- Job: hinges the lower jaw of an animatronic head and stops it when wide open.
- Datum: the middle of the hinge axis, with the jaw 8° below shut.
- Hinge: two fixed M4 bolts point inward as stub axles. Their nuts' inner faces are 24.2 mm each side of centre, and the bolts end at 21 mm.
- Jaw body: bonded to the bracket ahead of and around the hinge.
- Face plate: an upright sheet whose rear face is 3.3 mm behind the axis. It starts 6 mm above the axis and reaches 29 mm each side.
- Travel: 8° up to shut, 12° down to the open stop.
- A small tab hangs from one M4 bolt at the back, on the centreline.
- Load: about 40 N on the right hinge if the jaw's servo stalls on something between the teeth.
- Indoors, greased; ten a year.

One U-shaped strip of 0.8 mm soft steel gives both hinge lugs and keeps them in line. It is laser-cut, bent twice, tumbled and nickel-plated. Outside it measures 47.4 mm, which leaves 0.5 mm to the nut on each side, enough for a bent lug to turn freely.

The lugs have plain 4.3 mm holes. At 40 N the bearing pressure is 40 / (4 × 0.8) = 12.5 MPa, so no bush is needed. They reach 9.5 mm ahead of the axis to give the jaw body a bonding face.

The open stop costs no extra piece. Each lug has a spur that rises 12 mm above the axis, behind the face plate. As the jaw drops, the spurs swing forward. Their front edge is placed 5.9 mm behind the axis, so its top corner meets the sheet at 12°. Two spurs share the blow.

The back lies 10.5 mm behind the axis and has three holes at 10 mm pitch; the middle one takes the tab.

The part in CadQuery (millimetres):

```python
"""Jaw bracket. The middle of the hinge is the origin."""

import math
import cadquery as cq

T = 0.8  # sheet
BEND_R = 0.8
PITCH = 10
HOLE = 4.3
STRIP = 10
NUT_H = 3.2
LUG_PLAY = 0.5  # beside a bent lug that turns
PLATE_W = 58
NECK_Y = PLATE_W / 2 - T
FACE_X = -20
HINGE_X = -22.5
JAW_Y = NECK_Y - T - NUT_H - LUG_PLAY
JAW_BACK, JAW_FRONT, JAW_DROP = 10.5, 9.5, 1  # jaw bracket, from the hinge
JAW_OPEN = 12
JAW_SPUR_H, JAW_SPUR_BACK = 12, 8.4  # spurs of the jaw bracket, which meet the face plate when the jaw is wide open


def bent_block(back, half_width, r):
    """Block from the front of the bracket to back, rounded at the two bends."""
    return (
        cq.Workplane("XY", origin=(-JAW_FRONT, 0, -JAW_DROP))
        .box(JAW_FRONT + back, 2 * half_width, STRIP, centered=(False, True, True))
        .edges("|Z and >X")
        .fillet(r)
    )


opened, top = math.radians(JAW_OPEN), STRIP / 2 - JAW_DROP
spur = (FACE_X + T - HINGE_X + JAW_SPUR_H * math.sin(opened)) / math.cos(opened)

side_spur = (
    cq.Workplane("XZ", origin=(0, JAW_Y, 0))
    .polyline([(spur - 1.3, top), (JAW_SPUR_BACK, top), (JAW_SPUR_BACK, JAW_SPUR_H), (spur, JAW_SPUR_H)])
    .close()
    .extrude(T)
)
hinge_holes = cq.Workplane("XZ").circle(HOLE / 2).extrude(JAW_Y + T, both=True)
back_holes = (
    cq.Workplane("YZ", origin=(0, 0, -JAW_DROP))
    .rarray(PITCH, PITCH, 3, 1)
    .circle(HOLE / 2)
    .extrude(JAW_BACK + T)
)

result = (
    bent_block(JAW_BACK, JAW_Y, BEND_R + T)
    .cut(bent_block(JAW_BACK - T, JAW_Y - T, BEND_R))
    .union(side_spur)
    .union(side_spur.mirror("XZ"))
    .cut(hinge_holes)
    .cut(back_holes)
)
```
